- Body of a two-finger robot gripper: it holds the worm shaft, motor and finger pivots.
- Datum: tool axis, z from the robot's flange, x along the jaws' opening.
- Worm shaft: along x at z = 49. Bearings 16 × 5 mm lie between |x| = 38 and 43, under end covers with M2.5 screws at y = ±11.2.
- Worms, 16.8 mm across, from |x| = 21 to 32.5, then their hubs, 11.4 mm across, to 38. A 24 mm gear sits at x = 10 to 14, over its twin on the motor's shaft.
- Motor: axis at z = 26.6, face at x = 5, pilot 10 mm, M2.5 threads at y = ±8.5.
- Finger pins, 4 mm: (±27, 71.25) for cranks and worm wheels, 20 mm wide and 33 across; (±11, 81.25) for links that straddle the body, 30.3 mm apart.
- A pad's 4 mm pin at (0, 91).
- Floor plate at z = 39, M3 screws at (±29, ±12).
- Load: 12.5 N m on each crank. Two a year.

Shaft, wheels and pivots must keep their distances or the worms bind, so I put them all in one block of 6061-T6, milled on six sides.

Each worm is pushed along its shaft with 12.5 / 0.015 = 833 N. The two bearing seats are one straight bore through the block, finished by a single reamer pass, so they line up by themselves. In a grip the two thrusts cancel in the shaft, and the end covers take what is left when one finger is pushed harder.

The fingers work in a slot 20.4 mm wide, which leaves two cheeks of 4.8 mm. Every finger pin is held in both cheeks. The outside is 30 mm wide, so the links clear it by 0.15 mm a side.

Pockets from below make room for worms and gear, and open into the slot where the wheels dip in. A lug 3 mm thick hangs below the base and carries the motor, with sunk screw heads because the gear turns just in front of them.

CAD program (CadQuery, mm):

```python
"""Gripper palm."""

import cadquery as cq

PITCH = {2: 0.4, 2.5: 0.45, 3: 0.5, 4: 0.7, 5: 0.8, 6: 1, 8: 1.25}
CLEAR = {2: 2.4, 2.5: 2.9, 3: 3.4, 4: 4.5, 5: 5.5, 6: 6.6, 8: 9}
SUNK_HEAD = 2.24  # ISO 10642 head, in diameters
PRESS = 0.03
RETAINED = 0.021


class WORM:
    module, d, ends, teeth, z = 1.25, 14.5, (-6, 5.5, 11), 24, 49


WHEEL_AXIS = WORM.z + (WORM.d + WORM.module * WORM.teeth) / 2


class GRIP:
    base, shelf, top, half, width, slot = 39, 58.5, 99, 43, 30, 20.4
    crank, inner = (27, WHEEL_AXIS), (11, WHEEL_AXIS + 10)
    pin = 4


class SPUR:
    module, teeth = 0.8, 28


class GRIP_MOTOR:
    face, pilot, circle, lug = 5, 10, 17, 3


def block(x, y, z):
    """A box between three pairs of coordinates."""
    return cq.Workplane("XY").box(x[1] - x[0], y[1] - y[0], z[1] - z[0], centered=False).translate((x[0], y[0], z[0]))


def tap(body, plane, points, d, depth):
    """A blind thread and the tap drill's run-on below it."""
    for size, deep in ((d, depth), (d - PITCH[d], depth + 2 * PITCH[d])):
        body = body.copyWorkplane(cq.Workplane(plane)).pushPoints(points).hole(size, deep)
    return body


PALM_HOLES = [(x, y) for x in (-29, 29) for y in (-12, 12)]
MOTOR_AXIS = WORM.z - SPUR.module * SPUR.teeth
LUG_END, LUG_BACK = MOTOR_AXIS - 6, GRIP_MOTOR.face + GRIP_MOTOR.lug
WORM_BEARING = (8, 16, 5)
WORM_ROOM = GRIP.crank[0] + WORM.ends[2]


class END_COVER:
    screws = 11.2


PAD_PIN = (0, GRIP.top - 8)

half, base, face, shelf, pilot = GRIP.half, GRIP.base, GRIP_MOTOR.face, GRIP.shelf, GRIP_MOTOR.pilot / 2

part = (
    cq.Workplane("XZ")
    .polyline([
        (-half, base), (face, base), (face, LUG_END), (LUG_BACK, LUG_END), (LUG_BACK, base), (half, base),
        (half, GRIP.crank[1] + 9), (12, GRIP.top), (-12, GRIP.top), (-half, GRIP.crank[1] + 9),
    ])
    .close()
    .extrude(GRIP.width / 2, both=True)
    .edges("|Y")
    .filter(lambda e: e.Center().z > shelf)
    .fillet(8)
)
part = part.cut(block((-half, half), (-GRIP.slot / 2, GRIP.slot / 2), (shelf, GRIP.top)))

for a, b, width in ((-WORM_ROOM, -15, 18), (LUG_BACK, WORM_ROOM, 18), (LUG_BACK, LUG_BACK + 8.8, 26.4)):
    room = (
        cq.Workplane("XY", origin=((a + b) / 2, 0, base))
        .rect(b - a, width)
        .extrude(shelf - base + 0.3)
        .edges("|Z")
        .fillet(4.1)
    )
    part = part.cut(room)

bearings = cq.Workplane("YZ", origin=(0, 0, WORM.z)).circle((WORM_BEARING[1] + RETAINED) / 2).extrude(half, both=True)
part = part.cut(bearings)
for side in (-1, 1):
    palm_end = cq.Plane((side * half, 0, WORM.z), (0, 1, 0), (side, 0, 0))
    part = tap(part, palm_end, [(END_COVER.screws, 0), (-END_COVER.screws, 0)], 2.5, 6)

part = part.cut(block((face, LUG_BACK), (-pilot, pilot), (LUG_END, MOTOR_AXIS + pilot)))
part = (
    part.copyWorkplane(cq.Workplane("YZ", origin=(LUG_BACK, 0, MOTOR_AXIS)))
    .pushPoints([(GRIP_MOTOR.circle / 2, 0), (-GRIP_MOTOR.circle / 2, 0)])
    .cskHole(CLEAR[2.5], SUNK_HEAD * 2.5, 90)
)

part = (
    part.copyWorkplane(cq.Workplane("XZ", origin=(0, -GRIP.width / 2, 0)))
    .pushPoints([(side * x, z) for x, z in (GRIP.crank, GRIP.inner) for side in (-1, 1)] + [PAD_PIN])
    .hole(GRIP.pin - PRESS)
)
part = tap(part, cq.Plane((0, 0, base), (1, 0, 0), (0, 0, -1)), PALM_HOLES, 3, 7)

result = part
```
